Inside a robot joint, a motor's power board sits above a brake, and its heat must reach the metal carrier below. Design the piece that takes it there. Heights are from the carrier's face, angles round the shaft.

- Heat: about 20 W, with less than 20 K lost in the piece.
- Board: underside at 25 mm. Three soft pads, 15 (radial) by 20 by 1 mm, lie under it at radius 35.5 mm and 135°, 180° and 225°. They work when squeezed to 0.8 mm.
- Brake: Ø94, 19 mm high.
- Spinning encoder ring: Ø52, up to 22.8 mm.
- A board spacer, 5.5 mm across flats, stands at radius 50.5 mm and 180°.
- Carrier: 5 mm thick, with M3 threads at radius 51 mm, at 162° and 198°. In some joints the heads of its own screws, Ø5.5 and 3 mm high, stand on its face at radius 51 mm, at 135° and 225°.
- Keep within Ø114, the narrowest opening through which motor, brake and board go into a housing together, and leave the side away from the pads open for leads.
- 6,000 a year.

Heat has to cross over the brake and go down beside it, so the piece is a plate on two legs, milled from 6061 flat bar. It stays bare, because a coating would only add resistance at the joints.

The top is at 24.2 mm, which squeezes the pads to 0.8. The plate is 4 mm thick, clears the brake by 1.2 mm, and has a Ø56 bore round the Ø52 encoder ring. It ends on a straight edge 12 mm from the axis, just past the outer pads.

The legs lie between radius 48 and 55, 1 mm clear of the brake. They end on a line 40 mm from the axis, 1.2 mm clear of the carrier screws' heads. Together they have about 400 mm² of section, so 20 W loses 20 × 0.020 / (167 × 0.0004) = 6 K in them. For an outer pad the plate adds about 6.7 × 0.020 / (167 × 0.00008) = 10 K. A 10 mm slot between the legs lets the spacer through.

Two M3 by 25 screws go down through the legs, in counterbores 3.4 mm deep that keep their heads below the pads' face.

CAD program (OpenSCAD, mm):

```openscad
// Heat bridge. Leads the power stage's heat from the gap pads, past the brake, into the carrier and so into the housing.

$fn = 240;
eps = 0.01;

// M3 screw
clear = 3.4;
sink = 6;

PAD_SQUEEZED = 0.8;
HEAT_BORE = 28;
HEAT_EDGE = -12;
HEAT_THICK = 4;
HEAT_LEG_BORE = 48;
HEAT_LEG_EDGE = -40;
HEAT_SLOT = 10;
HEAT_SINK = 3.4;
HEAT_CIRCLE = 51;
HEAT_ANGLE = 162;

board = 55;
spacer = 25;
spacer_circle = 50.5;

top = spacer - PAD_SQUEEZED;

module segment(bore, edge, high) {
    translate([0, 0, top - high])
        linear_extrude(high)
            intersection() {
                difference() {
                    circle(board);
                    circle(bore);
                }
                translate([-board - 1, -board - 1])
                    square([board + 1 + edge, 2 * board + 2]);
            }
}

module slot() {
    translate([0, 0, -eps])
        linear_extrude(top + 2 * eps)
            hull()
                for (x = [-board, -spacer_circle])
                    translate([x, 0])
                        circle(d = HEAT_SLOT);
}

module counterbored(sink_depth, depth) {
    translate([0, 0, -sink_depth])
        cylinder(d = sink, h = sink_depth + eps);
    translate([0, 0, -depth - eps])
        cylinder(d = clear, h = depth + 2 * eps);
}

difference() {
    union() {
        segment(HEAT_BORE, HEAT_EDGE, HEAT_THICK);
        segment(HEAT_LEG_BORE, HEAT_LEG_EDGE, top);
    }
    slot();
    for (side = [1, -1])
        translate([HEAT_CIRCLE * cos(HEAT_ANGLE), side * HEAT_CIRCLE * sin(HEAT_ANGLE), top])
            counterbored(HEAT_SINK, top);
}
```
